A servo rotor has fourteen poles in two rows, one magnet to a pole in each row. Design that magnet for the most flux in the room available.

- Seat: a flat on a steel core, 12.0 from the axis, 5.48 wide and 19.5 long. The next flat is turned by 25.7°.
- A glass wrap, 0.15 thick, goes over the finished row.
- Stator bore: 31. At least 0.25 of air must remain over the wrap.
- Speed: up to 6,000 rpm.
- Peak torque: 3.8 N m, shared by all 28 magnets.
- Working temperature up to 105 °C, with opposing fields at peak current.
- Yearly need: 560,000.

The most flux from a 3 mm radial space means sintered NdFeB, in a grade that stands 105 °C under load. It is pressed to one constant section, 19.5 long, then ground on seat and crown and nickel plated against rust.

The seat is flat, like the core, and starts at 12.05 to leave 0.05 for glue. At 5.2 wide it lies wholly on the 5.48 flat. The crown follows a 30.1 circle. With the wrap that makes 30.4, and 0.30 of air remains. The magnet is 3.0 thick in the middle and about 2.65 at its edges.

The sides follow the pole's wedge, with 0.3 between neighbours for assembly.

Each magnet weighs about 2.5 g. At 6,000 rpm it pulls outward with 0.0025 x 628² x 0.0136 = 13 N. Over 101 mm² of glue that is 0.13 MPa. Peak torque adds 11 N of shear, or 0.11 MPa.

CAD program (FreeCAD, mm):

```python
"""Magnet."""

import math
import FreeCAD as App
import Part
from FreeCAD import Vector

SQUARE = 60
HALF = SQUARE / 2
TEETH = 12
POLES = 14
ROW_L = 19.5
CORE_D = 24
MAGNET_D = 30.1
MAGNET_GAP = 0.3
BOND = 0.05


def wedge(inner, outer, gap=0, count=TEETH):
    """The corners of one share of a many-sided ring, less a gap to its neighbours."""
    side = [(r, r * math.tan(math.pi / count) - gap / 2) for r in (inner, outer)]
    return [Vector(r, y, 0) for r, y in [*[(r, -w) for r, w in side], *side[::-1]]]


stock = 0

corners = wedge(CORE_D / 2 + BOND - stock, HALF, MAGNET_GAP, POLES)
share = Part.Face(Part.makePolygon(corners + corners[:1])).extrude(Vector(0, 0, ROW_L))

# The cylinder's seam is turned to -x, clear of the magnet
rim = Part.makeCylinder(MAGNET_D / 2 + stock, ROW_L)
rim = rim.rotated(Vector(0, 0, 0), Vector(0, 0, 1), 180)
magnet = share.common(rim)

result = magnet
Part.show(result)
```
